Two small motors drive a toy airplane from the trailing edge of its foam wing. Design the part that fixes one of them; 200,000 are needed a year.

Datum: middle of the motor's rear face, y forward along the axis, z up.

- Motor: steel can 8.5 mm in diameter, 20 mm long; the shaft leaves at the rear, two leads at the front.
- The propeller pushes the can forward with 0.27 N. Its hub, 3.8 mm in diameter, turns from y = -1 rearward. Peak torque is 3 mN m in use, and about 4 with the propeller blocked.
- The can reaches 80 °C on lasting full throttle and needs air.
- The wing's flat underside is at z = -4.2. The part is fitted from below into a pocket in the foam, which may reach 6.5 mm above the axis.
- The motor goes in by hand after the part is fixed, without screws, and must not slide out rearward.

Heat rules out the softer plastics, so this is a spring clip in nylon, PA6. Its bore is 8.28 mm for the 8.5 mm can, and its lips close to 7.86 mm below the axis. The can snaps in from below and is gripped; a blocked propeller asks for only 0.004 / 0.00425 = 0.9 N of friction.

The clip covers the can from about y = 8 forward. The underside stays open, and over the rear part runs only a strip 4 mm wide, so air reaches the steel. The strip ends in a stop behind the can's face, with 0.3 mm of play. The stop stays above z = 2.8, which clears the propeller's hub by 2.8 - 1.9 = 0.9 mm.

Of the front wall only the top remains, above z = 2.8. It takes the thrust and lets the leads pass beneath. A flange 17 mm wide and 1 mm thick is glued to the wing's underside.

The mould opens across the motor's axis, so the seat has no draft along the can.

CAD program (FreeCAD, mm):

```python
"""Motor holder. Lies as on the wing, with the middle of the can's face at the origin; the motor snaps in from below."""

import math
import FreeCAD as App
import Part
from FreeCAD import Vector

FOAM_DRAFT = 1.5
OPENING_DRAFT = 3
WALL = 1
MOTOR_Z = 4.2
MOTOR_D = 8.5
MOTOR_L = 20
HOLDER_REAR, HOLDER_BORE, HOLDER_THROAT, HOLDER_R = 7.5, 8.28, 7.86, 5.45  # a nylon spring clip, open below and behind: the can reaches 80 C at lasting full throttle
HOLDER_FLANGE_HALF, HOLDER_FLANGE, HOLDER_TAB_HALF, HOLDER_TAB_Z, MOTOR_PLAY = 8.5, 1, 2, 2.8, 0.3


def slope(degrees):
    return math.tan(math.radians(degrees))


def oblong(half, rear, front, z):
    """A level rectangle."""
    corners = [(-half, rear), (half, rear), (half, front), (-half, front), (-half, rear)]
    return Part.makePolygon([Vector(x, y, z) for x, y in corners])


def drafted(half, rear, front, z, to, draft):
    """A block with that outline at z, which widens by the draft on its way to the other height."""
    more = abs(to - z) * slope(draft)
    return Part.makeLoft([oblong(half + m, rear - m, front + m, h) for m, h in ((0, z), (more, to))], True, True)


def arched_face(arc_points, line_points):
    """An upright face at y = 0, bounded by an arc and a run of lines, from (x, z) points."""
    arc = Part.Arc(*[Vector(x, 0, z) for x, z in arc_points]).toShape()
    lines = Part.makePolygon([Vector(x, 0, z) for x, z in line_points])
    return Part.Face(Part.Wire([arc] + lines.Edges))


def arch(half, top, depth):
    """An upright section with a round top, which flares on its way down."""
    flare = depth * slope(FOAM_DRAFT)
    return arched_face(
        [(half, top - half), (0, top), (-half, top - half)],
        [(-half, top - half), (-half - flare, top - half - depth), (half + flare, top - half - depth), (half, top - half)],
    )


def holder_length(rear=HOLDER_REAR, half=HOLDER_FLANGE_HALF + 1):
    """The holder's two ends, which lean in from its flanges."""
    lean = (HOLDER_R + MOTOR_Z) * slope(OPENING_DRAFT)
    return drafted(half, rear + lean, MOTOR_L + WALL, HOLDER_R, -MOTOR_Z - 2 * WALL, OPENING_DRAFT)


def holder_spine():
    """The strip along the top of the can, from its face to the clip."""
    return drafted(HOLDER_TAB_HALF, -MOTOR_PLAY - WALL, HOLDER_REAR + 2, HOLDER_R, HOLDER_TAB_Z, OPENING_DRAFT)


bore, throat, foot = HOLDER_BORE / 2, HOLDER_THROAT / 2, -MOTOR_Z - HOLDER_FLANGE
lip, mouth = -math.sqrt(bore**2 - throat**2), MOTOR_D / 2 + 0.15

reach = MOTOR_L + 3
holder = arch(HOLDER_R, HOLDER_R, MOTOR_Z).translated(Vector(0, -reach, 0)).extrude(Vector(0, 2 * reach, 0))
flange = Part.makeBox(2 * HOLDER_FLANGE_HALF, 2 * reach, HOLDER_FLANGE, Vector(-HOLDER_FLANGE_HALF, -reach, foot))
holder = holder.fuse(flange).removeSplitter()
holder = holder.common(holder_length().fuse(holder_spine()).removeSplitter()).removeSplitter()

seat = arched_face(
    [(throat, lip), (0, bore), (-throat, lip)],
    [(-throat, lip), (-mouth, lip - 1.7), (-mouth - 0.05, foot), (mouth + 0.05, foot), (mouth, lip - 1.7), (throat, lip)],
)
holder = holder.cut(seat.translated(Vector(0, -MOTOR_PLAY, 0)).extrude(Vector(0, MOTOR_L + MOTOR_PLAY, 0))).removeSplitter()

# of the front wall only the top stays, which takes the thrust and lets the leads pass
opening = seat.translated(Vector(0, MOTOR_L - 1, 0)).extrude(Vector(0, 4, 0))
below_tab = Part.makeBox(20, 10, 10, Vector(-10, MOTOR_L - 3, HOLDER_TAB_Z - 10))
holder = holder.cut(opening.common(below_tab)).removeSplitter()

result = holder
Part.show(result)
```
